When a caged drone drops too hard, its hanging battery must not reach the floor first. This part hangs under the frame's tray, whose underside is 43 mm above the floor at rest, and ends 15 mm above the floor, where a 3 mm rubber pad is stuck on. Above the tray, which is 2 mm thick with a 3.2 mm hole, stands a 6 mm metal spacer with an M3 thread on the same axis. The blow is about 110 N upward. The battery comes within 7 mm of that axis, and the cargo, which is strapped on, within 5 mm. Twenty a year are wanted.

The part is a short strut, 43 − 15 = 28 mm long, and its axis is that of the spacer, so the blow goes straight up into metal and doesn't bend the tray.

I print it in PA12 powder, which is tough under impact. The outside is 10 mm, leaving 2 mm to the battery but nothing to the cargo, which just touches the stop. The cargo must be strapped on 2 mm further away, to have the same gap. A 6.2 mm bore runs up from below for 25 mm. It lets the 5.7 mm head of an M3 button screw and its key reach the 3 mm floor at the top, where a 3.4 mm hole passes the thread. No flange is needed.

The remaining ring has π/4 x (10² − 6.2²) = 48 mm², so 110 N gives 2.3 MPa. The same ring is the seat for the rubber pad. The upper edges have a 0.3 mm chamfer.

The model, in build123d:

```python
"""Bump stop. Hangs under a standoff, which takes its blow straight up into the frame; its screw is reached through the bore. z = 0 is its lower end, 15 mm above the floor."""

from build123d import *

SOCKET_R = 3.5
PRINTED_M3 = 3.4
SUPPORT_Z = 66.5
ARM_T = 3
PLATE_T = 2
SHORT_STANDOFF = 13
EDGE_BREAK = 0.3
ARM_TOP = SUPPORT_Z - SOCKET_R
ARM_Z = ARM_TOP - ARM_T
CLAMP_Z = ARM_Z - PLATE_T
TRAY_TOP = CLAMP_Z - SHORT_STANDOFF
TRAY_Z = TRAY_TOP - PLATE_T
STOP_Z, STOP_D, STOP_BORE, STOP_FLOOR, STOP_PAD_T = 12, 10, 6.2, 3, 3
STOP_L = TRAY_Z - STOP_Z - STOP_PAD_T
MIN = (Align.CENTER, Align.CENTER, Align.MIN)

with BuildPart() as stop:
    Cylinder(STOP_D / 2, STOP_L, align=MIN)
    Cylinder(STOP_BORE / 2, STOP_L - STOP_FLOOR, align=MIN, mode=Mode.SUBTRACT)
    Hole(PRINTED_M3 / 2)
    chamfer(stop.edges().group_by(Axis.Z)[-1], EDGE_BREAK)

result = stop.part
```
